A plastic rail keeps the top run of a rubber track from sagging between two wheels. It needs a carrier on the robot's hull.

Take the hull's vertical outer face and the middle of its lower pair of holes as datum. The holes are 6.6 mm: two at height 0 and two at height 90, each 24.5 mm to either side, and one on the centre line at height 34. The rail's flat underside lies at height 120. The rail is 20 mm wide, runs parallel to the hull with its middle 60 mm out, and takes two M6 screws from below, 50 mm apart. The track's guides pass at height 126.

Allow 50 N downward on the rail, bumps included. Mud and stones get in here. Yearly need: 400.

This is a shelf 60 mm out from a wall, so one bend does it. I laser-cut it from 3 mm 5052-H32, which bends well to a 3 mm inside radius, and anodise it.

The shelf is 72 mm wide and reaches 77 mm out, past the rail's outer edge. The load gives 50 N × 60 mm = 3 N m at the wall. With a section modulus of 72 × 3² / 6 = 108 mm³ that is 28 MPa, well within this sheet. The shelf's top lies 6 mm below the passing guides.

The upright leg takes all five bolts and runs 30 mm below the datum, where it widens to 108 mm. All holes are cut with the outline, so the piece needs no second machine except the brake.

The model, in FreeCAD:

```python
"""Rail bracket. X runs out from the hull's face, Y up from the ground and Z along the hull; the middle of the lower pair of holes lies at Y = 88."""

import math

import FreeCAD as App
import Part
from FreeCAD import Vector

AXLE_Z = 133
TRACK_X = 255
RAIL_Z = 208
HULL_X = 195
CLEAR = {2.5: 2.9, 3: 3.4, 4: 4.5, 5: 5.5, 6: 6.6, 8: 9}


def polar(r, angle, x=0, y=0):
    return x + r * math.cos(math.radians(angle)), y + r * math.sin(math.radians(angle))


def grid(xs, ys):
    return [(x, y) for x in xs for y in ys]


def both(v, middle=0):
    return middle - v, middle + v


RAIL_BOLTS = grid(both(24.5), both(45, AXLE_Z)) + [(0, 122)]
RAIL_SCREWS = both(25)


def strip(x1, y0, y1, t, r, z):
    """The section of sheet t thick, from (x1, y1) along the top and down to y0, with a bend of inside radius r."""
    x, y = r + t, y1 - r - t  # middle of the bend

    def line(a, b):
        return Part.LineSegment(Vector(*a, z), Vector(*b, z)).toShape()

    def arc(a, b, c):
        return Part.Arc(Vector(*a, z), Vector(*b, z), Vector(*c, z)).toShape()

    return Part.Face(Part.Wire([
        line((x1, y1), (x, y1)),
        arc((x, y1), polar(r + t, 135, x, y), (0, y)),
        line((0, y), (0, y0)),
        line((0, y0), (t, y0)),
        line((t, y0), (t, y)),
        arc((t, y), polar(r, 135, x, y), (x, y1 - t)),
        line((x, y1 - t), (x1, y1 - t)),
        line((x1, y1 - t), (x1, y1)),
    ]))


sheet = strip(77, 58, RAIL_Z, 3, 3, -36).extrude(Vector(0, 0, 72))

corners = [(58, -54), (58, 54), (112, 36), (112, -36)]
foot = Part.Face(Part.makePolygon([Vector(0, y, z) for y, z in corners + corners[:1]]))
foot = foot.extrude(Vector(3, 0, 0))

bracket = sheet.fuse(foot).removeSplitter()

holes = [Part.makeCylinder(CLEAR[6] / 2, 5, Vector(-1, y, z), Vector(1, 0, 0)) for z, y in RAIL_BOLTS]
holes += [
    Part.makeCylinder(CLEAR[6] / 2, 5, Vector(x, RAIL_Z - 4, z), Vector(0, 1, 0))
    for z, x in grid(RAIL_SCREWS, [TRACK_X - HULL_X])
]

result = bracket.cut(holes).removeSplitter()
Part.show(result)
```
